On each side of a harvester head's frame, an upright wall carries the pivot on which the whole head tilts.

- The wall stands between two decks, 465 mm apart, and against a back wall. It may reach 150 mm forward from that.
- Its outer face is flush with the frame's side.
- A round steel socket, 110 mm in diameter, passes through it. The socket's axis lies 280 mm above the lower deck and 70 mm in front of the back wall, and its outer end is flush with the frame's side.
- A pin in the socket carries 97 kN vertically, 46 mm outside that side. The socket has no other support.
- The decks and the back wall hold the wall's edges rigidly.
- 600 are made a year.

The load hangs outside the wall, so bending across the plate matters more than the pull in it. With a 25 mm plate the lever to its middle is 46 + 12.5 = 59 mm, and the moment is 5.7 kNm. If half goes up and half down, each half bends a section 150 mm wide: 2.85 kNm / 15,600 mm³ = 183 MPa. A 20 mm plate would see about 270 MPa, too near the yield of S355 for a load that jerks.

The plate fills the whole room, 150 × 465 mm, so it can be welded to both decks and the back wall. It is laser-cut, a plain rectangle with one hole, which is cut 3 mm small and then bored to 110.2 mm: a laser's cut through 25 mm tapers and strays by a few tenths, too much for the socket's fit. The 0.2 mm lets the socket slide in and be aligned before it is welded. The hole leaves 15 mm of plate behind it, which the back wall backs up, and 25 mm in front. One shape serves left and right.

The part in CadQuery (millimetres):

```python
"""Cheek: the wall, drawn lying flat. x runs to the rear, y up, z through the plate.

The lower deck's top lies at y = 440, the back wall's front at x = 350.
"""

import cadquery as cq

DECK_T = 20
LOWER_DECK_Z = 420
UPPER_DECK_Z = 905
MIDDLE_BAY = LOWER_DECK_Z + DECK_T
BACK_Y = 350
CHEEK_T = 25
FIT = 0.2  # play in a joint that is welded
TILT_Y = 280
TILT_Z = 720
TILT_SOCKET_D = 110
CHEEK_EDGE = [(200, MIDDLE_BAY), (BACK_Y, MIDDLE_BAY), (BACK_Y, UPPER_DECK_Z), (200, UPPER_DECK_Z)]

cheek = (
    cq.Workplane("XY")
    .polyline(CHEEK_EDGE)
    .close()
    .moveTo(TILT_Y, TILT_Z)
    .circle((TILT_SOCKET_D + FIT) / 2)
    .extrude(CHEEK_T)
)

result = cheek
```
